We need 40,000 a year of the hinged arm that digs into the seabed, four to an anchor, spaced evenly round a 15 mm shank. From its hinge axis, 20 mm off the shank's axis: it turns on a 7.2 mm thick ear that reaches 7.5 mm up and outward, held by a rivet 6 mm thick with a 4.5 mm tail and flush 8 mm heads at 90 degrees; the hub's flat face stands 9 mm inboard and, 5.5 mm below the axis, steps inward at 45 degrees for 3 mm, where the arm must stop at 75 degrees from folded. Folded, its point sits 83 mm up and 5.2 mm inboard in a groove with 35 degree flanks, and open, a collar's rim presses on its upper side in a plane 7 mm from the axis; it takes 300 N along the shank, 3 mm from the point, in salt water.

With the load 76 mm out, the hinge sees 22.8 N m, so the root is the deepest part: 15 mm wide and 14 mm high, slotted 8 mm for the ear. At the rivet hole the two 3.5 mm cheeks have a modulus of 210 mm³ and see 109 MPa, against 205 MPa for 316 stainless.

Past the hinge, a heel runs on for 13.5 mm. Its toe is cut to lie flat under the hub's 45 degree step, and the rest is rounded to 8.4 mm about the rivet, 0.6 mm clear of the hub.

The blade widens to 27 mm to hold in sand and weed. It is hollowed like a spoon toward the shank, which saves about 18 g, and still has 4.2 mm of metal under the hollow at its widest. The point is bevelled at 35 degrees to match its groove.

Such a shape is investment cast, with the slot along the die's pull. The rivet holes are drilled and countersunk afterwards, and the piece is polished.

CAD program (CadQuery, mm):

```python
"""Fluke. The origin is on the hinge axis, midway across the fork; x runs to the point (up the shank when folded), z toward the hollow face."""

import cadquery as cq

CAST_R = 0.8
HINGE_R, HINGE_Z = 20, 35
HUB = 22
HUB_LOW = 29.5
SWING = 75
ROOT_W, ROOT_H, SLOT_W, SLOT_END, RIM_EDGE = 15, 14, 8, 15.5, 0.6
BLADE = [  # x, half width, face, height of the flat side, back; radius and depth of the hollow
    (11, ROOT_W / 2, ROOT_H / 2, 13.8, -ROOT_H / 2, 12, -3.5),
    (17, 7.6, 6.9, 11.1, -5.9, 12, -0.7),
    (23, 8.3, 6.7, 7.4, -4.1, 13.5, 1.2),
    (29, 10, 6.4, 3.8, -2.8, 15.5, 2.4),
    (35, 11.9, 6.1, 2.2, -2.5, 18.5, 3.1),
    (41, 13.1, 5.9, 1.9, -2.4, 21, 3.5),
    (47, 13.6, 5.8, 1.9, -2.1, 22, 3.7),
    (53, 13.5, 5.8, 1.9, -1.6, 22, 3.7),
    (59, 12.7, 5.9, 1.9, -1, 20.5, 3.4),
    (65, 11.3, 6.1, 1.9, -0.1, 18, 3),
    (71, 9.1, 6.3, 1.9, 1.1, 14, 2.3),
    (76, 6.4, 6.6, 1.9, 2.4, 10, 1.4),
    (80, 3.7, 6.8, 1.9, 3.7, 7, 0.4),
    (83, 1, ROOT_H / 2, 1.9, 4.9, 4, -0.6)]
TIP, TIP_BACK = BLADE[-1][0], BLADE[-1][4]
TIP_LAND, SEAT_SLOPE = 0.6, 35  # the tip is bevelled on its hollow side, to the slope of its seat in the collar
HEEL_L, HEEL_GAP = 13.5, 0.6  # its toe hooks under the hub, and the rest clears it
RIVET_D, TAIL_D, RIVET_HEAD, RIVET_PLAY = 6, 4.5, 8, 0.1
HEAD_HOLE, TAIL_HOLE = RIVET_D + RIVET_PLAY, TAIL_D + RIVET_PLAY


def blade_section(x, half, face, side, back):
    """A flat face, two flat sides and a round back."""
    outline = (
        cq.Workplane("YZ", origin=(x, 0, 0))
        .moveTo(-half, face - side)
        .lineTo(-half, face)
        .lineTo(half, face)
        .lineTo(half, face - side)
        .threePointArc((0, back), (-half, face - side))
        .close()
        .val()
    )
    section = cq.Face.makeFromWires(outline)
    return section.fillet2D(RIM_EDGE, section.Vertices()).outerWire()


drilled = True

stop, drop = HINGE_R - HUB / 2, HINGE_Z - HUB_LOW  # from the rivet to the hub's ledge

# Blade and root
sections = [blade_section(x, *sizes) for x, *sizes, _, _ in BLADE]
blade = cq.Workplane(obj=cq.Solid.makeLoft(sections))
x = BLADE[0][0]
root = cq.Workplane("YZ", origin=(x, 0, 0)).add(sections[0]).toPending().extrude(-(x + HEEL_L))
fluke = blade.union(root)

# Spoon hollow
circles = [
    cq.Workplane("YZ", origin=(x, 0, face - depth + radius)).circle(radius).val()
    for x, _, face, _, _, radius, depth in BLADE
]
fluke = fluke.cut(cq.Workplane(obj=cq.Solid.makeLoft(circles)))

# Heel: a toe that stops under the hub's ledge, and a relief that clears the hub while folding
heel_r = stop - HEEL_GAP
heel = (
    cq.Workplane("XZ")
    .transformed(rotate=(0, 0, SWING - 90))
    .moveTo(-heel_r, HEEL_GAP - drop)
    .lineTo(-heel_r, 0)
    .radiusArc((0, heel_r), heel_r)
    .lineTo(0, ROOT_H)
    .lineTo(-2 * stop, ROOT_H)
    .lineTo(-2 * stop, -drop - stop)
    .close()
    .extrude(ROOT_W, both=True)
)
fluke = fluke.cut(heel)

# Bevel of the tip
bevel = (
    cq.Workplane("XY", origin=(TIP, 0, TIP_BACK + TIP_LAND))
    .transformed(rotate=(0, 90 - SEAT_SLOPE, 0))
    .rect(ROOT_W, ROOT_W)
    .extrude(ROOT_H)
)
fluke = fluke.cut(bevel)

# Fork
slot = cq.Workplane("XY").box(2 * SLOT_END, SLOT_W, 2 * ROOT_H).edges("|Z").fillet(CAST_R)
fluke = fluke.cut(slot)

# Holes for the rivet's body and tail, both countersunk
if drilled:
    for side, y, hole in (("XZ", -ROOT_W / 2, HEAD_HOLE), ("ZX", ROOT_W / 2, TAIL_HOLE)):
        fluke = (
            fluke.copyWorkplane(cq.Workplane(side, origin=(0, y, 0)))
            .cskHole(hole, RIVET_HEAD, 90, depth=ROOT_W / 2)
        )

result = fluke
```
